- Rear half of a toy robot's chest shell; 200,000 a year.
- Datum: middle of the shoulder axis; x left, y rearward, z up, mm. Seam at y 0.
- Front half: 4.2 screw bosses end at y -2, x ±21, z 10.8.
- Waist: screw tabs end at y 1.5, x ±17.5, z -30.5. Its body is 30.4 wide at z -39.5, 12.8 at z -31.4.
- Arm pegs turn on the x axis: spigot 8.1 with O-ring 8 x 1.5, flange 13 at x 29.5 to 30.6, neck 9.6 to x 32.7, then 13 again. Each brings up to 0.8 N m.
- Helmet turns about z: bore 15.3, groove 18.1 at z 22.2 to 23.7, O-ring 14 x 1.5 above. Wires need 8.
- Backpack: feet 5.4 across at x ±15.5, z -5, y 17.7; 2 mm screws. A 3.8 x 7 plug passes at x 15.6, z -13.4.
- Microphone, 6 x 2.7, at x 26, z -15.5, hears rearward.

The shell must hold half of three joints and still come out of a simple tool. I mould it in ABS with a 1.7 mm wall, drawn rearward from the seam, so each peg is closed in by the two halves.

At each shoulder the 1.7 mm end wall sits in the peg's neck, between its two 13 mm shoulders, and takes the arm's pull. Inboard of it stands a rib with a 10.4 mm seat. Around the 8.1 mm spigot that leaves 1.15 mm for the 1.5 mm cord, and this squeeze makes the friction. The half neck has a 17.6 mm flange, 1.3 mm thick, for the helmet's groove.

The back is curved, so two flat pads, 5.4 mm across, meet the backpack's feet at y 17.7. Screws then clamp pad to foot without bending either shell. The lead's plug passes a 6 x 7.5 mm window. Deep tubes take the case screws, and the microphone has a 6.25 mm pocket with a sound hole behind it.

The part in build123d (millimetres):

```python
"""Torso rear."""

import math
from bisect import bisect
from functools import cache
from itertools import accumulate
from build123d import *

HEAD_Z = 244.5
SHOULDER_Z = 196
HIP_Z = 135
SIDES = (1, -1)
WALL, DRAFT, PLAY = 1.7, 1, 0.15
PILOT, BOSS_D, CLEAR_D, WELL_D, SEAT, POST_DRAFT = 1.65, 4.2, 2.3, 4.6, 1.5, 0.8
SHUT_OFF = 3
FRONT = Plane(origin=(0, 0, 0), x_dir=(0, 0, 1), z_dir=(0, -1, 0))  # rows: z, half widths, back, front
NECK_D, NECK_FLANGE, NECK_RING, NECK_BORE = 15, (17.6, -26.2, -24.9), (14, -23.7), 8  # the ring is greased
CORD, SQUEEZE = 1.5, 0.2  # O-ring cord, and the share by which it is squeezed
CHEST = [(-39.5, 19, 14, 15, 2.8), (-31, 26.8, 16.5, 18.8, 2.8), (-21, 33.6, 17.3, 20, 2.9), (-14, 34.6, 17.5, 20.3, 3), (-5, 31.3, 17.5, 20.3, 3.3),
         (5, 29.3, 17.4, 18.6, 3.3), (12, 27.6, 16, 14.5, 3), (16.8, 22.5, 11, 9, 2.7)]
COLLAR = [(-8, 9.5, 10, 21.7, 4.5), (0, 14.5, 10, 21.7, 4.5), (7, 17.6, 10.5, 21, 4.5), (13, 17.8, 12.5, 18.6, 4.2), (19.8, 15.5, 12.5, 13, 3.6)]
SCOOP, SOCKET_R, SOCKET_X = (6.5, 16.8), (13.6, 10.5), (29.5, 32.6)
BREAST = [(9, -15.8, 0), (20.5, -7, 6), (24, -2.4, 1), (27.5, -1.6, 0), (25, 8.5, 3), (20, 12.5, 0), (9, 12.5, 0)]
THROAT = (2.8, 17.4, 19.4, -8.1)  # the plate on the neck: half width, bottom, top, face
PORT_D, PORT_PITCH, PORT_Z = 8.6, 10, 7
RING_D = 25
RING_Z = -10
RING_Y = -22.2
LENS_D = 11
KEY_D = 6.5
KEY_Z = -26.5
KEY_FLANGE = -16.8
KEY_PLAY = 0.4
OVAL, OVAL_AT, OVAL_LEAN = (12, 9.4), (17.5, -30.5), (27, 19)  # it leans outward and downward
VENTS, FLANK_SLOTS = [(14.6, -17), (12.8, -21), (16.6, -21)], [(-25.5, -18), (-29.6, -27.8)]
TORSO_SCREWS, BOARD_SCREWS = [(-21, 10.8), (21, 10.8)], [(x, z) for x in (-20.8, 20.8) for z in (-22, -2.5)]
SENSOR_SCREWS, CLAMP_SCREWS = [(-16.8, 4.8), (16.8, 4.8)], [(-14.1, -12.6), (14.1, -12.6)]
MAIN_Y, SENSOR_Y, INSERT_T = -4.6, -10.5, 1.2
SPEAKER_D = 23
SPEAKER_Z = -10.4
SPEAKER_Y = -14
MIC_AT = (26, -15.5)
MIC_Y = 7
SPEAKER_RIM, DUCT, DUCT_WALL = (1, 1.6), [(5, -16.5), (11.4, -22.4), (17.9, -22.4), (17.9, -19.5), (15.6, -15.4), (6, -13)], 1.2  # rim: width of its seat, height
CLAMP_Y = SPEAKER_Y + SPEAKER_RIM[1]
PACK_Y = (17.7, 28)
TRAY_SCREWS = [(-15.5, -5), (15.5, -5)]
TRAY_SEAT_D = 5.4  # each tray screw clamps a flat foot of the tray on a pad of the torso
PACK_WIRES, PACK_WINDOW = (15.6, -13.4), (6, 7.5)  # through torso and tray; it passes a 2-way JST EH plug, 3.8 x 7
PEG_NECK = 9.6
PEG_RING = 8
PEG_X = (26.2, 26.5, 29.4, 30.8, 32.8, 43)
WAIST_OUTLINE = [(6.9, 8.6, 9), (15.2, 17.3, 2), (15.2, 21.5, 2), (6.4, 29.6, 2)]
TAB_T = 1.5


def section(x, y0, y1, z0, z1, n, mid, side, slope, shear):
    """Half an outline across X: y0 to y1 wide at height mid, up to z1 or down to z0. n: 2 an ellipse, 6 nearly square. Slope and shear are its draft."""
    y, half, high = (y0 + y1) / 2, (y1 - y0) / 2, (z1 if side > 0 else z0) - mid
    lean = min(slope * abs(high), 0.6 * half)
    turns = [k * math.pi / 200 for k in range(201)]
    rise = [abs(math.sin(t)) ** (2 / n) if 0 < k < 200 else 0 for k, t in enumerate(turns)]
    fine = [(y + (half - lean * r) * math.copysign(abs(math.cos(t)) ** (2 / n), math.cos(t)), high * r) for t, r in zip(turns, rise)]
    run = [0, *accumulate(math.dist(a, b) for a, b in zip(fine, fine[1:]))]
    spots = [(bisect(run, s := run[-1] * k / 12) - 1, s) for k in range(1, 12)]
    points = [fine[0], *([u + (v - u) * (s - run[i]) / (run[i + 1] - run[i]) for u, v in zip(fine[i], fine[i + 1])] for i, s in spots), fine[-1]]
    ways = [Vector(way * shear * abs(high), -lean, way * high).normalized() * (run[-1] / 12) for way in (1, -1)]
    arch = Edge.make_spline([Vector(x + shear * abs(v), u, mid + v) for u, v in points], ways, parameters=list(range(13)), scale=False)
    return Wire([arch, Edge.make_line((x, y0, mid), (x, y1, mid))])


def even(rows, count):
    """Rows at even steps, on curves that pass through the given ones and never overshoot them."""
    steps = [math.hypot(b[0] - a[0], max(abs(v - u) for u, v in zip(a[1:5], b[1:5]))) for a, b in zip(rows, rows[1:])]
    rates = [[(v - u) / h for u, v in zip(a, b)] for a, b, h in zip(rows, rows[1:], steps)]
    slopes = [rates[0], *([2 * p * q / (p + q) if p * q > 0 else 0 for p, q in zip(a, b)] for a, b in zip(rates, rates[1:])), rates[-1]]
    out = []
    for i in range(count):
        s, k = i * sum(steps) / (count - 1), 0
        while k < len(steps) - 1 and s > steps[k]:
            s, k = s - steps[k], k + 1
        t, h = s / steps[k], steps[k]
        out.append([(1 + 2 * t) * (1 - t) ** 2 * a + t * (1 - t) ** 2 * h * p + t * t * (3 - 2 * t) * b + t * t * (t - 1) * h * q
                    for a, b, p, q in zip(rows[k], rows[k + 1], slopes[k], slopes[k + 1])])
    return out


def inset(rows, wall, side, ends):
    """The rows of the room that a wall leaves. It runs past the seam, and past an end that is open."""
    fine, out = even(rows, 240), []
    for r in fine:
        near = [(q, math.sqrt(wall ** 2 - (q[0] - r[0]) ** 2)) for q in fine if abs(q[0] - r[0]) < wall]
        y0, y1, z0, z1 = (way * max(way * q[i] + step for q, step in near) for i, way in ((1, 1), (2, -1), (3, 1), (4, -1)))
        inside = fine[0][0] + wall * ends[0] <= r[0] <= fine[-1][0] - wall * ends[1]
        if inside and y1 - y0 > 3 and side * ((z1 if side > 0 else z0) - r[6]) > 0.5:
            out.append([r[0], y0, y1, z0, z1, r[5], r[6] - side])
    out = out[:-4:8] + out[-1:]
    out[0][0] -= not ends[0]
    out[-1][0] += not ends[1]
    return out


def body(rows, side, at, wall=0, ends=(True, True), count=13):
    """Half a smooth solid through rows (x, y0, y1, z0, z1, n, mid), on one side of its seam; with wall, the room inside it."""
    rows, slope = even(inset(rows, wall, side, ends) if wall else rows, count), math.tan(math.radians(1.5 * DRAFT))
    near = [(rows[max(k - 1, 0)], rows[min(k + 1, count - 1)]) for k in range(count)]
    steep = [min(math.hypot(1, max(abs(b[1] - a[1]), abs(b[2] - a[2])) / (b[0] - a[0])), 4) for a, b in near]
    shears = [slope * (ends[0] * (1 - k / (count - 1)) - ends[1] * k / (count - 1)) for k in range(count)]
    return Solid.make_loft([at * section(*r, side, slope * s, shear) for r, s, shear in zip(rows, steep, shears)])


def facing(axis, at=0):
    """The sketch plane that looks along an axis: y and z are drawn on X, x and z on Y, x and y on Z."""
    return {"x": Plane.YZ.offset(at), "y": Plane.XZ.offset(-at), "z": Plane.XY.offset(at)}[axis]


def spot(axis, at, along):
    return facing(axis, along).from_local_coords(tuple(at))


def outline(points, radius=0):
    """A polygon whose corners are rounded by radius, or by the third number of a point."""
    edges, ends = [], []
    for a, b, c in zip(points[-1:] + points[:-1], points, points[1:] + points[:1]):
        corner, r = Vector(b[:2]), b[2] if len(b) > 2 else radius
        u, v = (Vector(a[:2]) - corner).normalized(), (Vector(c[:2]) - corner).normalized()
        half = math.acos(u.dot(v)) / 2
        ends.append((corner + u * r / math.tan(half), corner + (u + v).normalized() * r * (1 / math.sin(half) - 1), corner + v * r / math.tan(half)))
    for this, after in zip(ends, ends[1:] + ends[:1]):
        if (this[0] - this[2]).length > 1e-6:
            edges.append(Edge.make_three_point_arc(*this))
        edges.append(Edge.make_line(this[2], after[0]))
    return Wire(edges)


def grown(points, by):
    """The corners of a polygon whose sides move outward."""
    turn = math.copysign(1, sum(a[0] * b[1] - a[1] * b[0] for a, b in zip(points, points[1:] + points[:1])))
    out = []
    for a, b, c in zip(points[-1:] + points[:-1], points, points[1:] + points[:1]):
        u, v = (Vector(b[:2]) - Vector(a[:2])).normalized(), (Vector(c[:2]) - Vector(b[:2])).normalized()
        move = Vector(u.Y + v.Y, -u.X - v.X) * (turn * by / (1 + u.dot(v)))
        out.append((b[0] + move.X, b[1] + move.Y, *(max(r + by * turn * math.copysign(1, u.cross(v).Z), 0.1) if r else 0 for r in b[2:])))
    return out


def prism(axis, points, start, end, draft=DRAFT, radius=0):
    """A polygon, true to size at start, drawn to end; it narrows by the draft on its way."""
    points = [(*p[:2], p[2] if len(p) > 2 else radius) for p in points]
    first = facing(axis, start) * outline(points)
    if not draft:
        return Solid.extrude(Face(first), spot(axis, (0, 0), end - start))
    return Solid.make_loft([first, facing(axis, end) * outline(grown(points, -abs(end - start) * math.tan(math.radians(draft))))], ruled=True)


def box(u0, u1, v0, v1):
    return [(u0, v0), (u1, v0), (u1, v1), (u0, v1)]


def both(points):
    """An outline from its right half."""
    return points + [(-p[0], *p[1:]) for p in reversed(points) if p[0]]


def rod(axis, at, d, start, end, draft=0):
    """A post or pin, d across at start; it narrows by the draft on its way to end."""
    base = Plane(spot(axis, at, start), z_dir=spot(axis, (0, 0), end - start))
    length = abs(end - start)
    return Solid.make_cone(d / 2, d / 2 - length * math.tan(math.radians(draft)), length, base) if draft else Solid.make_cylinder(d / 2, length, base)


def turned(axis, at, profile, radius=0):
    """A profile of (radius, place along the axis), revolved."""
    way = spot(axis, (0, 0), 1)
    across = Plane(spot(axis, at, 0), x_dir=facing(axis).x_dir, z_dir=facing(axis).x_dir.cross(way))
    return Solid.revolve(Face(across * outline(profile, radius)), 360, Axis(spot(axis, at, 0), way))


def cut(*tools):
    add(list(tools), mode=Mode.SUBTRACT)


def flipped(shape):
    return shape.mirror(Plane.YZ)


def slab(axis, start, end):
    return prism(axis, box(-150, 150, -150, 150), start, end, 0)


def reach(solid, axis, at, way):
    """How far a solid goes along an axis at that place."""
    hits = solid.find_intersection_points(Axis(spot(axis, at, -100 * way), spot(axis, (0, 0), way)))
    return way * max(way * tuple(point)["xyz".index(axis)] for point, _ in hits)


def hollow(room, fittings=(), proud=None):
    """Takes the room out and leaves ribs and bosses standing in it, on past the seam where they reach into proud."""
    cut(room.cut(*fittings) if fittings else room)
    if proud:
        add([solid for fitting in fittings if (piece := fitting & proud) for solid in piece.solids()])


def boss(axis, at, face, way, d=BOSS_D):
    """A screw boss from its face to the wall; way is where the screw points."""
    return rod(axis, at, d, face, face + 30 * way, -POST_DRAFT)


def hole(axis, at, face, floor):
    return rod(axis, at, PILOT, face, floor, 0.7)


def pilot(axis, at, face, way, room):
    """A pilot hole, cored down to the wall."""
    return hole(axis, at, face, reach(room, axis, at, way) - 0.3 * way)


def well(axis, at, face, way, spigot=1):
    """The tube that leads a screw from outside to the boss of the other half, and takes the boss's tip."""
    return rod(axis, at, WELL_D + 2.4, face + spigot * way, face - 45 * way, -POST_DRAFT)


def well_bore(axis, at, face, way, spigot=1):
    tip = [(BOSS_D / 2 + 0.4, face + 1.01 * way), (BOSS_D / 2 + 0.1, face + 0.6 * way), (BOSS_D / 2 + 0.1, face)] if spigot else []
    seat, far = face - SEAT * way, face - 50 * way
    return turned(axis, at, [(0, face + 1.01 * way), *tip, (CLEAR_D / 2, face if spigot else face + 1.01 * way), (CLEAR_D / 2, seat), (WELL_D / 2, seat),
                             (WELL_D / 2 + 50 * math.tan(math.radians(POST_DRAFT)), far), (0, far)])


def waist_notch(side, lower=0, grow=PLAY):
    return prism("y", grown(both([(x, z - lower, r) for x, z, r in WAIST_OUTLINE]), grow), 0, -side * 25, SHUT_OFF)


def ring_seat(axis, d, start, end, lip):
    """The bore that squeezes an O-ring of bore d between start and end, and closes in behind it as far as lip."""
    seat = d / 2 + CORD * (1 - SQUEEZE)
    return turned(axis, (0, 0), [(0, start), (seat, start), (seat, end), (d / 2 + 0.2, end), (d / 2 + 0.2, lip), (0, lip)])


def half_of(solid, side, wall=0):
    return solid & slab("y", side * bool(wall), -side * 60)


@cache
def chest_body(side, wall=0):
    return body([(z, -w, w, -back, front, n + 0.5 * (side < 0), 0) for z, w, back, front, n in CHEST], side, FRONT, wall, count=15)


@cache
def torso_skin(side, wall=0):
    with BuildPart() as skin:
        add(chest_body(side, wall))
        add(body([(z, -w, w, -back, front, n, 0) for z, w, back, front, n in COLLAR], side, FRONT, wall, count=8))
        socket = turned("x", (0, 0), [(0, 19), (SOCKET_R[0] - wall + 0.6, 19), (SOCKET_R[0] - wall, SOCKET_X[0] - wall / 2, 1.5), (SOCKET_R[1] - wall / 2, SOCKET_X[1] - 0.4 - wall, 1), (4, SOCKET_X[1] - wall), (0, SOCKET_X[1] - wall)])
        add([half_of(socket, side, wall), flipped(half_of(socket, side, wall))])
        cut(prism("y", grown(both([(*SCOOP, 7), (SCOOP[0] + 9, SCOOP[1] + 9, 0)]), wall), side * 1.5, -side * 30, -8))
    return skin.part


def neck(side):
    """The collar that the helmet turns on; its front half stands higher, as the stop."""
    (flange, below, above), (ring, ring_z) = NECK_FLANGE, NECK_RING
    top = ring_z + (5.2 if side > 0 else 1.7)
    profile = [(0, -36), (NECK_D / 2, -36), (NECK_D / 2, below), (flange / 2, below + 0.1), (flange / 2, above - 0.1), (ring / 2 + 0.05, above), (ring / 2 + 0.05, top), (0, top)]
    return half_of(turned("z", (0, 0), [(r, z + HEAD_Z - SHOULDER_Z) for r, z in profile]), side)


def neck_bore(grow=0):
    wide, narrow, step = NECK_D / 2 - 1.6 + grow, NECK_BORE / 2 + grow, HEAD_Z - SHOULDER_Z + NECK_FLANGE[1] + grow
    return turned("z", (0, 0), [(0, 10), (wide, 10), (wide, step - 0.4), (narrow, step - 0.2), (narrow, 35), (0, 35)])


def oval_seat(hand):
    """The plane that a chest oval lies on."""
    x, z = OVAL_AT
    out, down = (math.tan(math.radians(a)) for a in OVAL_LEAN)
    return Plane((hand * x, round(reach(chest_body(1), "y", OVAL_AT, -1), 1) - 0.3, z), x_dir=(1, hand * out, 0), z_dir=(hand * out, -1, -down))


def under(plane, depth=30, half=40):
    return prism("z", box(-half, half, -half, half), 0, -depth, 0).moved(plane.location)


def oval_rod(hand, grow, start, end):
    x, z = OVAL_AT
    shape = lambda y, more: facing("y", y) * Wire([Edge.make_ellipse(OVAL[0] * 0.46 + more, OVAL[1] * 0.48 + more).rotate(Axis.Z, -hand * 15).moved(Location((hand * x, z)))])
    return Solid.make_loft([shape(start, grow), shape(end, grow - abs(end - start) * 0.02)], ruled=True)


def flank_slots(side, grow=0):
    return [prism("y", grown(box(hand * 22, hand * 38, *slot), grow), 0, -side * (1.1 + grow), 2) for hand in SIDES for slot in FLANK_SLOTS]


def baffle(start, end, draft, walls=False):
    """The room before the speaker and its two ducts, with or without their walls."""
    ducts = [prism("y", grown([(hand * x, z, 0.8) for x, z in DUCT], DUCT_WALL * walls), start, end, draft) for hand in SIDES]
    return [rod("y", (0, SPEAKER_Z), SPEAKER_D + 2 * (DUCT_WALL if walls else -SPEAKER_RIM[0]), start, end, draft), *ducts]


def lead_window(start, end):
    """The way for the plug of the power lead."""
    (x, z), (wide, high) = PACK_WIRES, PACK_WINDOW
    return prism("y", box(x - wide / 2, x + wide / 2, z - high / 2, z + high / 2), start, end, -DRAFT, 0.8)


PORTS = [(k * PORT_PITCH, PORT_Z) for k in (-1, 0, 1)]
OVALS = [(-OVAL_AT[0], OVAL_AT[1]), OVAL_AT]
side = -1

room, way, front = torso_skin(side, WALL), -side, side > 0
_, lip, rib, _, _, _ = PEG_X
with BuildPart() as part:
    add([torso_skin(side), neck(side)])
    if front:
        breast = prism("y", BREAST, -6, -24) & chest_body(1).moved(Location((0, -0.8, 0)))
        add([breast, flipped(breast), rod("y", (0, RING_Z), RING_D - 0.6, -16, RING_Y, DRAFT)])
        field = prism("y", grown([(x, z, 0.2) for x, z in VENTS], 1.5), -12, -24, 0) - chest_body(1).moved(Location((0, 0.3, 0)))
        cut(field, flipped(field))
        add([oval_rod(hand, 0.3, -10, -22) & under(oval_seat(hand)) for hand in SIDES])
        add(prism("y", box(-THROAT[0], THROAT[0], *THROAT[1:3]), -6, THROAT[3], radius=0.5))
    else:
        add([rod("y", at, TRAY_SEAT_D, PACK_Y[0], PACK_Y[0] - WALL, -DRAFT) for at in TRAY_SCREWS])
    fittings = [prism("y", box(hand * lip, hand * (rib - 0.25), -7, 7), 0, way * 20, -0.8) for hand in SIDES]
    if front:
        fittings += [well("y", at, -TAB_T, 1, 0) for at in OVALS] + [boss("y", at, -2, -1) for at in TORSO_SCREWS] + [boss("y", at, MAIN_Y, -1) for at in BOARD_SCREWS]
        fittings += [boss("y", at, face, -1, d) for at in SENSOR_SCREWS for face, d in ((SENSOR_Y, 3.4), (SENSOR_Y - INSERT_T, 4.8))]
        fittings += [boss("y", (0, KEY_Z), KEY_FLANGE - KEY_PLAY, -1, KEY_D + 3.2), boss("y", (0, RING_Z), RING_Y + 4.5, -1, RING_D - 7)]
        fittings += [Solid.fuse(*baffle(CLAMP_Y, -24, -POST_DRAFT, walls=True), *(boss("y", at, CLAMP_Y, -1) for at in CLAMP_SCREWS)).cut(*baffle(CLAMP_Y, -24, POST_DRAFT))]
    else:
        fittings += [well("y", at, TAB_T, -1, 0) for at in OVALS] + [well("y", at, -2, -1) for at in TORSO_SCREWS] + [boss("y", at, 11, 1) for at in TRAY_SCREWS]
        fittings += [boss("y", MIC_AT, MIC_Y - 2.7, 1, 8.4)]
    hollow(room, fittings, slab("y", 0, side * 10))
    seat = ring_seat("x", PEG_RING, rib + 0.3, rib - 1.9, lip - 0.4)
    cut(neck_bore(), seat, flipped(seat), *[rod("x", (0, 0), PEG_NECK + 0.3, hand * 30, hand * 34) for hand in SIDES])
    cut(waist_notch(side, SHOULDER_Z - HIP_Z), *[slot - chest_body(side, 0.7) for slot in flank_slots(side)])
    if front:
        cut(*[rod("y", at, PORT_D, -14, -24) for at in PORTS], *[rod("y", (hand * x, z), 1.8, -12, -24) for x, z in VENTS for hand in SIDES])
        cut(rod("y", (0, KEY_Z), KEY_D + 0.3, -16, -24, 0), rod("y", (0, KEY_Z), KEY_D + 2.3, KEY_FLANGE - KEY_PLAY, CLAMP_Y, -DRAFT))
        cut(rod("y", (0, SPEAKER_Z), SPEAKER_D + 0.2, SPEAKER_Y, CLAMP_Y, -DRAFT), prism("y", box(-4, 4, KEY_Z, SPEAKER_Z), SPEAKER_Y, CLAMP_Y, 0))
        cut(rod("y", (0, RING_Z), RING_D - 9, RING_Y, RING_Y + 3), rod("y", (0, RING_Z), LENS_D - 1, RING_Y, -15))
        cut(*[pilot("y", at, face, -1, room) for group, face in ((TORSO_SCREWS, -2), (BOARD_SCREWS, MAIN_Y), (CLAMP_SCREWS, CLAMP_Y)) for at in group])
        cut(*[well_bore("y", at, -TAB_T, 1, 0) for at in OVALS], *[hole("y", at, SENSOR_Y, SENSOR_Y - 5.4) for at in SENSOR_SCREWS])
    else:
        cut(*[well_bore("y", at, TAB_T, -1, 0) for at in OVALS], *[well_bore("y", at, -2, -1) for at in TORSO_SCREWS], *[hole("y", at, 18, 10) for at in TRAY_SCREWS])
        cut(lead_window(20, 12), rod("y", MIC_AT, 6.25, MIC_Y - 2.7, MIC_Y), rod("y", MIC_AT, 4, MIC_Y, 9.5), rod("y", MIC_AT, 2.6, 9, 20, -DRAFT))

result = part.part
```
